- Needed: 53 million a year, 106 in each silent timing chain, as the hinge between rows of plates.
- Datum: the middle of the pin's length.
- Two guide plates, 1.0 mm thick, have outer faces at ±4.66 mm and holes of 2.376 to 2.394 mm. The pin must not turn in them, and they must never come off.
- Between them lie seven plates, 1.0 mm thick, with holes of 2.491 to 2.509 mm. Four of these swing 21.2° on the pin under load.
- The ends must stay within ±5.6 mm to clear the blade channels.
- Pull: 1,000 N pulsating, passed between alternate plates over eight shear faces, with up to 440 N on one face. The chain must hold 10.3 kN.
- Wear: at most 0.038 mm per joint in 30,000 km.
- Lubrication: engine oil only, up to 130 °C.

One ground diameter serves both fits. At 2.414 to 2.420 mm the pin is 0.020 to 0.044 mm tight in the guides and 0.071 to 0.095 mm loose in the swinging plates.

Shear is 440/4.60 = 96 MPa in service and averages 280 MPa at 10.3 kN. Wear decides the material, which is 16MnCr5, carburised over a tough core. Wire is cropped and squared in a header, hardened in bulk and ground centreless, which suits a plain cylinder.

The pin is 10.9 mm long, so each end stands 0.79 mm outside its guide. There it is staked from two sides. Two 20° facets leave a 1.1 mm flat band and swell the end to 2.65 mm across the chain and 2.45 mm along it, too large for the guide's hole. The R0.4 rim leads the pin into the plates.

The spread is kept small because the hard case may crack; staking trials must settle that.

The model, in FreeCAD:

```python
"""Pin. The pin as staked: two facets on each rounded end swell it over the guide plate."""

import math

import FreeCAD as App
import Part
from FreeCAD import Vector

THICKNESS = 1.0
PIN_D = 2.42
PIN_LENGTH = 10.9       # over the staked ends; the far end is like the near one
RIM_R = 0.4             # leads the pin into the plates
STAKE_LENGTH = 2.45     # the staked end, along the chain
STAKE_SPREAD = 2.65     # and across it
STAKE_SWELL = 0.2
STAKE_BAND = 1.1        # the flat left between the two facets
STAKE_ANGLE = 20
LAYERS = 9              # guide, then joint and middle plates in turn, then guide
SIDE_PLAY = 0.04        # between two layers
STACK = LAYERS * THICKNESS + (LAYERS - 1) * SIDE_PLAY

head_z = STACK / 2 + STAKE_SWELL
ellipse = Part.Ellipse(
    Vector(0, STAKE_SPREAD / 2, head_z),
    Vector(-STAKE_LENGTH / 2, 0, head_z),
    Vector(0, 0, head_z),
)
oval = Part.Wire(ellipse.toShape())

head = Part.Face(oval).extrude(Vector(0, 0, PIN_LENGTH / 2 - head_z))
rim = max(head.Edges, key=lambda edge: edge.CenterOfMass.z)
head = head.makeFillet(RIM_R, [rim])

# the two facets, as a roof that meets above the flat band
slope = math.tan(math.radians(STAKE_ANGLE))
ridge = PIN_LENGTH / 2 + STAKE_BAND / 2 * slope
eave = ridge - STAKE_SPREAD * slope
profile = Part.makePolygon([
    Vector(-STAKE_SPREAD, -STAKE_SPREAD, 0),
    Vector(-STAKE_SPREAD, STAKE_SPREAD, 0),
    Vector(-STAKE_SPREAD, STAKE_SPREAD, eave),
    Vector(-STAKE_SPREAD, 0, ridge),
    Vector(-STAKE_SPREAD, -STAKE_SPREAD, eave),
    Vector(-STAKE_SPREAD, -STAKE_SPREAD, 0),
])
facets = Part.Face(profile).extrude(Vector(2 * STAKE_SPREAD, 0, 0))

circle = Part.Wire(Part.makeCircle(PIN_D / 2, Vector(0, 0, STACK / 2)))
neck = Part.makeLoft([circle, oval], True)

stake = head.common(facets).fuse(neck)

pin = Part.makeCylinder(PIN_D / 2, STACK, Vector(0, 0, -STACK / 2))
pin = pin.fuse(stake)
pin = pin.fuse(stake.mirror(Vector(0, 0, 0), Vector(0, 0, 1)))

result = pin
Part.show(result)
```
